Two bays, one at each end of a drone's body, need closing on the right side. One part must fit both, turned round. Datum: x from the body's centre towards its end, height from the lower deck's upper face; mm.

- Two decks, 67 apart and 2 thick, have slots 14.2 × 2.2 overall at x = 118 and 184.
- A 15 mm square frame tube crosses at x = 208, height 36. A 2 mm plate lies on its inner face, and a bolt's tip reaches in to x = 192.5 at that height.
- Motor leads enter under the tube, down to height 8.
- A battery socket, 29 wide and 15 high, faces outward at x = 126, with its underside at height 9.6.
- Room: x = 101.5 to 222.
- Speed controllers inside need cooling air.
- Ten a year.

With both decks already slotted, the wall needs no screws: tabs 12 mm wide stand 1.8 mm into each deck, just short of flush, and the decks trap it. It is routed from 2 mm phenolic laminate. A round cutter cannot leave a sharp inside corner, so 3 mm relief holes beside each tab let the wall's edge seat fully.

The panel runs from x = 102 to 216. Its outer end is cut away between heights 8 and 44, which clears the tube by 0.5 mm above and leaves the way in for the motor leads. A smaller notch clears the bolt's tip by 1 mm. The battery socket gets a 31 × 17 mm window, 1 mm larger all round.

Cooling slots are 7 mm wide and slope at 45°, leaving ribs of about 6 mm between them. Those over the window start higher so as not to break into it. Nothing differs between the two faces, so the same piece turns round for the other bay.

The model, in CadQuery:

```python
"""Right wall, lying flat: x runs from the body's centre towards its end, y is the height above the lower deck, and z = 0 is the middle of the sheet."""

import math
import cadquery as cq

PLATE, PLATE_CORNER = 2, 2
LEAD_IN = 0.5
ROTOR_X = 208
FRAME_Z = 161
TUBE = 15
FLOOR_Z = 125
CEILING_Z = 192
BODY_H = CEILING_Z - FLOOR_Z
WALL_X = (102, 216)
WALL_TABS = (118, 184)
TAB_L = 12
TAB_PLAY = 0.2
SLOT_PITCH, SLOT_W, SLOT_Z, SLOT_TOP_X = 19, 7, (12, 55), 196
BOARD_T = 1.6
STANDOFF_H = 8
POWER_X = 126
MAIN_SIZE = (29, 28, 15)


def add_tab(outline, x, y, s):
    """A tab with its corner reliefs, drawn towards +x on the lower edge (s = 1) or -x on the upper edge (s = -1)."""
    half, tip = TAB_L / 2, y - s * (PLATE - TAB_PLAY)
    return (
        outline.lineTo(x - s * (half + 3), y)
        .threePointArc((x - s * (half + 1.5), y + s * 1.5), (x - s * half, y))
        .lineTo(x - s * half, tip)
        .lineTo(x + s * half, tip)
        .lineTo(x + s * half, y)
        .threePointArc((x + s * (half + 1.5), y + s * 1.5), (x + s * (half + 3), y))
    )


plug_window = True

(near, far), (low, high) = WALL_X, SLOT_Z
tube_z, notch_x = FRAME_Z - FLOOR_Z, ROTOR_X - TUBE / 2 - PLATE - 1
notch_top = tube_z + TUBE / 2 + 0.5

outline = cq.Workplane("XY").moveTo(near, 0)
for x in WALL_TABS:
    outline = add_tab(outline, x, 0, 1)
outline = (
    outline.lineTo(far, 0)
    .lineTo(far, 8)  # cross tube and motor leads
    .lineTo(notch_x, 8)
    .lineTo(notch_x, tube_z - 7)  # gusset bolt
    .lineTo(notch_x - 6, tube_z - 7)
    .lineTo(notch_x - 6, tube_z + 4)
    .lineTo(notch_x, tube_z + 4)
    .lineTo(notch_x, notch_top)
    .lineTo(far, notch_top)
    .lineTo(far, BODY_H)
)
for x in reversed(WALL_TABS):
    outline = add_tab(outline, x, BODY_H, -1)
wall = outline.lineTo(near, BODY_H).close().extrude(PLATE / 2, both=True)

# corners of the sheet and its notches
wall = (
    wall.edges("|Z")
    .filter(
        lambda e: e.Center().x < near + 1
        or e.Center().x > far - 1
        or 1 < e.Center().y < BODY_H - 1
    )
    .fillet(1.5)
)
# tips of the tabs
wall = (
    wall.edges("|Z")
    .filter(lambda e: e.Center().y < -1 or e.Center().y > BODY_H + 1)
    .fillet(LEAD_IN)
)

for k in range(-1, 5):
    top_x = SLOT_TOP_X - k * SLOT_PITCH
    start = max(low, high - (top_x - near - 8), 34 if plug_window and k > 0 else low)
    end = 22 if k < 0 else high
    wall = wall.cut(
        cq.Workplane("XY")
        .center(top_x - high + (start + end) / 2, (start + end) / 2)
        .slot2D((end - start) * math.sqrt(2) + SLOT_W, SLOT_W, 45)
        .extrude(PLATE, both=True)
    )

if plug_window:
    wall = wall.cut(
        cq.Workplane("XY")
        .box(MAIN_SIZE[0] + 2, MAIN_SIZE[2] + 2, 2 * PLATE)
        .edges("|Z")
        .fillet(PLATE_CORNER)
        .translate((POWER_X, STANDOFF_H + BOARD_T + MAIN_SIZE[2] / 2, 0))
    )

result = wall
```
